- Job: give an M6 screw a lasting thread in the frame of a greenhouse robot. The screws hold down a 14.5 kg battery and a sheet hood.
- Frame: welded mild steel tube, 40 x 40 mm with 2 mm walls, powder coated after welding. A hole of up to 16 mm may be drilled through its top and bottom walls.
- On top lies flat sheet, which must rest on the tube without a gap.
- Screws come from above and reach up to 14 mm below the tube's top face.
- Tightening torque: 10 N m.
- Air is humid, and water drips from above and splashes from below.
- Needed: 500 a year.

A thread cut in the tube's 2 mm wall would hold only two turns, so the thread needs its own body.

I make it 40 mm long, the full height of the tube. It can be welded at both walls and ends flush under the sheet. The upper weld's bead would lift the sheet, so it is ground flush before coating; what fills the sleeve's chamfer stays. S235 welds to the frame without fuss and takes the same coating. An M6 plug keeps the powder out of the thread, where it would jam the screw.

The diameter is 14 mm. At 10 N m the screw pulls with about 10 / (0.2 x 0.006) = 8.3 kN. Around the thread 126 mm² of steel remain, so the stress is 66 MPa.

The thread is 22 mm deep, with drilled room to 25 mm, so the longest screw never bottoms. The hole is blind, which keeps splashes from below out of the thread. Drips from above would stand in it and rust the bare thread, so a bead of sealant goes round each screw's head once it is tight.

It is turned and tapped from bright bar. Both ends have a 0.5 mm chamfer, which leads it into the drilled walls.

The part in OpenSCAD (millimetres):

```openscad
// Small sleeve.

$fn = 96;

TUBE = 40;
SLEEVE_D = 14;
SLEEVE_DEEP = 22;  // tapped sleeves, welded through the tubes
M = 6;
PITCH = 1;
eps = 0.01;

// Revolves a half section, given as [diameter, z], about z.
module turned(points) {
    rotate_extrude()
        polygon([for (p = points) [p[0] / 2, p[1]]]);
}

// A blind hole down from z.
module hole(d, z, depth) {
    translate([0, 0, z - depth])
        cylinder(d = d, h = depth + eps);
}

// A blind thread down from z, and the drilled room under it.
module tapped_end(m, z, deep) {
    hole(m, z, deep);
    hole(m - PITCH, z, deep + 3 * PITCH);
}

module frame_sleeve(m) {
    difference() {
        turned([
            [0, 0], [SLEEVE_D - 1, 0], [SLEEVE_D, 0.5],
            [SLEEVE_D, TUBE - 0.5], [SLEEVE_D - 1, TUBE], [0, TUBE]
        ]);
        tapped_end(m, TUBE, SLEEVE_DEEP);
    }
}

frame_sleeve(M);
```
